So that a robot can find the zero of its turning tool, this disc rides on the tool's hub and must change the state of a slotted light sensor at one place in each turn. Measured from the turning axis and the hub's top face, the hub has three M3 threads, evenly spaced on a 14.5 mm radius, and a 20 mm shaft passes through its middle; the fixed sensor's gap is 3.5 mm wide, centred 0.6 mm up, opens 28.5 mm from the axis and ends 36 mm from it. It turns at up to 800 degrees/s indoors, carries no load, and is needed 400 times a year.

The disc only has to block light, stay flat and turn true. Laser-cut steel sheet, DC01 with a zinc finish, does that without any further machining.

At 1.2 mm thick and lying on the hub, it runs in the middle of the sensor's gap with 1.15 mm free on each side. Its radius of 34.5 mm reaches 6 mm into the gap and stops 1.5 mm before its end.

One slot, 3 mm wide and 7 mm deep, runs in from the rim to a radius of 27.5 mm. That is beyond the mouth of the gap, so the light passes wherever the beam sits along it. Even at full speed the slot takes 3 / 482 s, or 6 ms, to pass.

The middle hole is 22 mm and clears the shaft by 1 mm. Three holes of 3.4 mm take the screws.

The model, in CadQuery:

```python
"""Home disc."""

import math
import cadquery as cq

CLEAR = {3: 3.4, 4: 4.5, 5: 5.5, 6: 6.6, 8: 9.0}
STEEL_T = 1.2
FLAG_TIP = 5.5
PLATE_Y = (40, 48)
SHAFT_D = 20
DISC_SCREWS = [(14.5 * math.cos(math.radians(a)), 14.5 * math.sin(math.radians(a))) for a in (90, 210, 330)]

r = PLATE_Y[0] - FLAG_TIP
disc = (
    cq.Workplane("XY")
    .circle(r)
    .circle(SHAFT_D / 2 + 1)
    .pushPoints(DISC_SCREWS)
    .circle(CLEAR[3] / 2)
    .extrude(STEEL_T)
)
slot = cq.Workplane("XY").pushPoints([(0, r)]).slot2D(14, 3, 90).extrude(STEEL_T)

result = disc.cut(slot)
```
